- Lets an electrical connector through the side of a submersible's battery pod.
- Pod: steel tube, 450 mm outside, 10 mm wall. The part is fitted from outside.
- Two sit side by side along the pod, 55 mm between centres.
- Connector: M16 × 1.5 stud, 42 mm long, with a hexagon of 22 mm across flats. Its seal bears on a flat face round the thread.
- At least 10 mm of the stud must come out inside, for the cable.
- Sea at 2.5 MPa outside; dry inside.
- A yard that builds two boats needs 8 each year.

Sea pressure pushes this boss into the pod, so its shape should hold it even before the weld does. It has a 24.7 mm neck, 10 mm long, that fills a 25 mm hole in the wall, and a 40 mm head outside. On the head the sea presses with 2.5 × π × 20² = 3.1 kN, toward the shell. The small hole also takes less out of the pod's wall than a 40 mm one would.

The pod is round and the shoulder flat, so at its edge a gap of 0.9 mm remains, which the weld fills.

It is turned from 40 mm S355 bar, from both ends, and tapped right through. The 25 mm length gives the thread a long hold and leaves 17 mm of the stud free inside. The faced end is the sealing face. Between two neighbouring heads 15 mm remain for welding.

The part in OpenSCAD (millimetres):

```openscad
// Side boss.

$fn = 96;

SLIP = 0.3;
SMALL_BOSS_D = 40;  // for a connector, a valve or a bolt through a pressure wall
SMALL_BOSS_H = 25;
POD_T = 10;
SIDE_BOSS_NECK = 25;
TAPPED_BOSS_HOLE = 16;  // M16 x 1.5, the fine thread that unions, valves and connectors have, as in ISO 9974
eps = 0.01;

neck = (SIDE_BOSS_NECK - SLIP) / 2;
r = SMALL_BOSS_D / 2;

difference() {
    union() {
        cylinder(r = neck, h = POD_T + eps);
        translate([0, 0, POD_T])
            cylinder(r = r, h = SMALL_BOSS_H - POD_T);
    }
    translate([0, 0, -eps])
        cylinder(d = TAPPED_BOSS_HOLE, h = SMALL_BOSS_H + 2 * eps);
}
```
